This is the fixed beam of a belt-driven slide, 1,000 a year. Measure x and z from the section's centre, with +x toward the slide's drive arm.

- **Ends:** end blocks sit 203 mm apart. Each takes M4 screws at (17.75, ±17.5) and (-17.75, -17.5), and two 4 mm dowels at (0, ±11.5) that stand out 5 mm.
- **Top, z = 22.5:** a 15 mm rail centred on x = 0, held by M4 slot-5 nuts and located from its -x side. The guide block passes 4.5 mm above this face.
- **Belt, 15 mm wide:** return run at x -18.2 to -14.4. The working run carries clamps at x 6 to 19.5, 28 mm high up to x = 14.2, screw heads included, and 25 mm beyond. A 7 mm high neck leaves toward +x. The arm's face is at x = 24.
- **Bottom and -x side:** slot 5 for 11.5 x 8 mm nuts, which must enter with the end blocks on.

Belt preload is 300 N a run, payload 10 kg. Dry, some dust.

The belt channel, several hollows and three nut slots run the whole length, so the beam is extruded in 6063-T6, sawn, finish-milled and anodised.

The section is 45 mm square, which leaves 1.5 mm to the arm. The clamp channel is 29.4 mm high, 0.7 mm clear of the clamps on each side. From x = 15 it drops to 27 mm, which keeps 2 mm of metal beside the M4 threads. The slit is 9 mm high, 1 mm clear of the neck above and below. The return run has its own hollow, 7.5 x 19 mm.

Screw and dowel holes are cored by the die. Only their ends are tapped, 14 mm deep, or reamed.

The rail needs a straighter edge than a die gives. A lip 2 mm high is therefore extruded with stock and milled as its fence, well under the guide block. Windows of 16 x 8.6 mm in the bottom and side slots let nuts drop in with the blocks fitted.

The part in CadQuery (millimetres):

```python
"""Extrusion."""

import cadquery as cq

SIDE = 45  # the extrusion's square section
BODY_L = 203
HALF = SIDE / 2
LEAD_IN = 0.3  # at the mouth of holes and bores
EDGE = 0.5  # the chamfer on the rail's fence
REAM_STOCK, REAM_SHORT = 0.2, 0.6  # a reamer's pilot hole is this much narrower, and deeper
PITCH = {2.5: 0.45, 3: 0.5, 4: 0.7, 5: 0.8, 6: 1.0}  # metric coarse threads
WALL, CORNER_R = 2, 3
MARK_AT, MARK_W, MARK_DEPTH = 17.5, 1.4, 1  # the fine grooves beside each corner
SLOT_W, SLOT_LIP, SLOT_ROOM, SLOT_DEPTH = 5.2, 1.8, 11.5, 6.3  # profile slot 5, above and below
SENSOR_Z, SENSOR_ROOM = 15.3, 8.6  # a narrower slot 5 in the far side takes the home and limit switches
ENTRY_Y, ENTRY_L, ENTRY_R = 85, 16, 2  # slot nuts 11.5 x 8 drop into the base slot and the sensor slot here
SLIT_W = 9  # the opening of the belt channel
CHANNEL_X, CHANNEL_H = 5, 29.4  # its floor and height
THROAT_X, THROAT_H = 15, 27  # it is lower from here to the slit, between two screw ports
RETURN_X, RETURN_H = -13, 19  # the hollow of the return run
CORE_H = 15  # the hollow between the two runs
PORT_X, PORT_Z, PORT_THREAD = 17.75, 17.5, 14  # M4, for the pulley blocks
PORTS = [(PORT_X, PORT_Z), (PORT_X, -PORT_Z), (-PORT_X, -PORT_Z)]  # outside the pulley and its bearings
DOWELS = [(0, -11.5), (0, 11.5)]
DOWEL_D, DOWEL_L, DOWEL_PORT_D = 4, 10, 3.5
DOWEL_PLAY = 0.03
FENCE_W, FENCE_H = 2.5, 2  # the milled lip that the rail's far side is pushed against
DIE_R = 0.5  # least radius of an extruded corner
RAIL_W = 15


def clear_hole(part, points, d, depth):
    """Plain holes with their lead-in, at points on the part's workplane."""
    return part.pushPoints(points).cskHole(d, d + 2 * LEAD_IN, 90, depth)


def reamed_hole(part, points, d, depth):
    """Widens the end of a cored hole for a dowel, which ends 1 short of the reamed depth."""
    return clear_hole(part, points, d, depth).pushPoints(points).hole(d - REAM_STOCK, depth + REAM_SHORT)


def bar(x, z):
    """A full-length bar from x[0] to x[1] and z[0] to z[1]."""
    return (
        cq.Workplane("XZ")
        .center(sum(x) / 2, sum(z) / 2)
        .rect(abs(x[1] - x[0]), abs(z[1] - z[0]))
        .extrude(BODY_L / 2, both=True)
    )


def both(size):
    return -size / 2, size / 2


def slot(room):
    """A slot 5 that opens toward +Z, in a face at Z = 0."""
    return bar(both(SLOT_W), (-SLOT_LIP, 0)).union(bar(both(room), (-SLOT_DEPTH, -SLOT_LIP)))


def extrusion():
    """The bare profile, cut to length."""
    inner, rib, fence = HALF - WALL, SLOT_ROOM / 2 + WALL, -RAIL_W / 2
    corner = PORT_X - 2 - WALL  # the solid corners round the ports and the sensor slot begin here
    upper_slot = slot(SLOT_ROOM).translate((0, 0, HALF))
    profile = (
        bar(both(SIDE), both(SIDE))
        .cut(bar((CHANNEL_X, THROAT_X), both(CHANNEL_H)))
        .cut(bar((THROAT_X, inner), both(THROAT_H)))
        .cut(bar((inner, HALF), both(SLIT_W)))
        .cut(bar((-inner, RETURN_X), both(RETURN_H)))
        .cut(bar((RETURN_X + WALL, CHANNEL_X - WALL), both(CORE_H)))
        .cut(upper_slot)
        .cut(upper_slot.rotate((0, 0, 0), (0, 1, 0), 180))
        .cut(slot(SENSOR_ROOM).rotate((0, 0, 0), (0, 1, 0), -90).translate((-HALF, 0, SENSOR_Z)))
    )
    for side in (-1, 1):
        profile = profile.cut(bar((rib, corner), (side * (CHANNEL_H / 2 + WALL), side * inner)))
        profile = profile.cut(bar((-corner, -rib), (side * (RETURN_H / 2 + WALL), side * inner)))
    profile = (
        profile.edges("|Y")
        .filter(lambda e: abs(e.Center().x) + abs(e.Center().z) < SIDE - 1)
        .fillet(DIE_R)
    )
    profile = (
        profile.edges("|Y")
        .filter(lambda e: abs(e.Center().x) + abs(e.Center().z) > SIDE - 1)
        .fillet(CORNER_R)
    )
    lip = (
        cq.Workplane("XZ", origin=(0, 0, HALF))
        .polyline([
            (fence - FENCE_W, 0),
            (fence, 0),
            (fence, FENCE_H - EDGE),
            (fence - EDGE, FENCE_H),
            (fence - FENCE_W, FENCE_H),
        ])
        .close()
        .extrude(BODY_L / 2, both=True)
    )
    profile = (
        profile.union(lip)
        .edges("|Y")
        .filter(lambda e: abs(e.Center().x - fence + FENCE_W) < 0.01 and e.Center().z > inner)
        .fillet(DIE_R)
    )
    side_marks = [(HALF, -MARK_AT), (HALF, MARK_AT), (-HALF, -MARK_AT)]  # none in the sensor slot
    end_marks = [(x, z) for x in (-MARK_AT, MARK_AT) for z in (-HALF, HALF)]
    for points, angle in ((side_marks, 0), (end_marks, 90)):
        profile = profile.cut(
            cq.Workplane("XZ")
            .pushPoints(points)
            .slot2D(2 * MARK_DEPTH, MARK_W, angle)
            .extrude(BODY_L / 2, both=True)
        )
    for points, d in ((PORTS, 4 - PITCH[4]), (DOWELS, DOWEL_PORT_D)):
        profile = profile.cut(
            cq.Workplane("XZ").pushPoints(points).circle(d / 2).extrude(BODY_L / 2, both=True)
        )
    return profile


body = extrusion()

# the nuts' entries
for origin, normal, upright in (
    ((0, ENTRY_Y, -HALF), (0, 0, -1), "|Z"),
    ((-HALF, ENTRY_Y, SENSOR_Z), (-1, 0, 0), "|X"),
):
    body = body.cut(
        cq.Workplane(cq.Plane(origin, (0, 1, 0), normal))
        .rect(ENTRY_L, SENSOR_ROOM)
        .extrude(-SLOT_LIP - DIE_R)
        .edges(upright)
        .fillet(ENTRY_R)
    )

for end in (-1, 1):
    # the workplane's y runs along -Z at the +Y end
    face = cq.Workplane(cq.Plane((0, end * BODY_L / 2, 0), (1, 0, 0), (0, end, 0)))
    body = body.copyWorkplane(face)
    body = clear_hole(body, [(x, -end * z) for x, z in PORTS], 4, PORT_THREAD)
    body = reamed_hole(body, [(x, -end * z) for x, z in DOWELS], DOWEL_D + DOWEL_PLAY, DOWEL_L / 2 + 1)

result = body
```
